Where two links of a robot arm are coupled, a ring of ten M5 countersunk screws and four 6 mm dowel holes shows on the outside. Design something to cover them, keep cardboard dust out and leave no edges for people to touch.

The coupling is 150 mm in diameter on the side that holds the screws and 151 mm on the other. The screws sit in a groove 13 mm wide and 1 mm deep, with its floor at 148 mm diameter, open toward the joint. The heads lie 0.3 mm below that floor. A service fitter should get at the screws without tools and put the same cover back. The coupling itself doesn't move, though the arm swings at up to 120 degrees a second. Some grease may reach it. 600 a year.

An elastic ring needs no fastener of its own and can be rolled off by hand, so the cover is a plain band of NBR, which stands up to grease.

It fills the groove's 13 mm width. The bore is moulded at 146.25 mm and stretches to 148 in the groove, about 1.2 %. That light tension keeps it pressed over the screw heads and dowel holes as the arm swings. Rolling it over the 151 mm edge stretches it by about 3 %, which is easy by hand and harmless to the rubber.

As moulded it is 2.4 mm thick and 151 mm outside. On the arm it stands roughly 1.4 mm proud of the metal on the grooved side and 0.9 mm on the other, so a hand meets soft rubber first and a fingernail finds an edge to lift.

The section is a simple rectangle, compression moulded in a cheap two-plate tool. There is no right or wrong way round.

The part in build123d (millimetres):

```python
"""Large band. Its bore is drawn as moulded, before it is stretched into its groove."""

from math import hypot
from types import SimpleNamespace
from build123d import *

BAND_T, BAND_STRETCH = 1.5, 1.75
DRIVE_BOARD = SimpleNamespace(name="Drive board", r=44.5, branch=(28, -12), signal=(28, -22.5), phases=[(26, y) for y in (10, 18, 26)], wire=2.2)
LARGE = SimpleNamespace(
    name="Large", d=151, wall=5, out=78, branch=97, crown=89, slant=13, blend=6, cap_screws=6, cap_taper=4, cap_round=12,
    band=13, socket=131, recess=107, radial=(10, 5, 20), keys=(6, 20, (36, 144, 216, 324)), seal=126, mouth=142, face=8, boss=62, hub_screws=(12, 5, 16), hub_pcd=80,
    gear=32, seat=32, flange_t=11, bolts=(12, 5, 20), bolt_pcd=131, ring_d=120, output_d=100, body_d=112, body_end=68, front=(40, 52),
    stator=100, stack=25, coil=6, gap_d=74, rotor=62, web=120, torque=4, rated=137, peak=330, speed=120, grams=(1750, 1050, 400, 440, 240, 250),
    spring=(0.9, 2.05, 810), board=DRIVE_BOARD, down=62.5)


def broken(points):
    """An outline whose corners (a, b, size) are chamfered."""
    out = []
    for k, p in enumerate(points):
        for q in (points[k - 1], points[(k + 1) % len(points)]) if len(p) > 2 else ():
            f = p[2] / hypot(q[0] - p[0], q[1] - p[1])
            out.append((p[0] + (q[0] - p[0]) * f, p[1] + (q[1] - p[1]) * f))
        out += [p] * (len(p) == 2)
    return out


def profile(points, plane=Plane.XZ):
    """A sketch through points, with chamfers."""
    with BuildSketch(plane) as sketch:
        with BuildLine():
            Polyline(*broken(points), close=True)
        make_face()
    return sketch.sketch


def ring(inner, outer, z0, z1):
    return profile([(inner / 2, z0), (outer / 2, z0), (outer / 2, z1), (inner / 2, z1)])


s = LARGE

with BuildPart() as band:
    revolve(ring(s.d - 2 * BAND_T - BAND_STRETCH, s.d, -s.band, 0), Axis.Z)

result = band.part
```
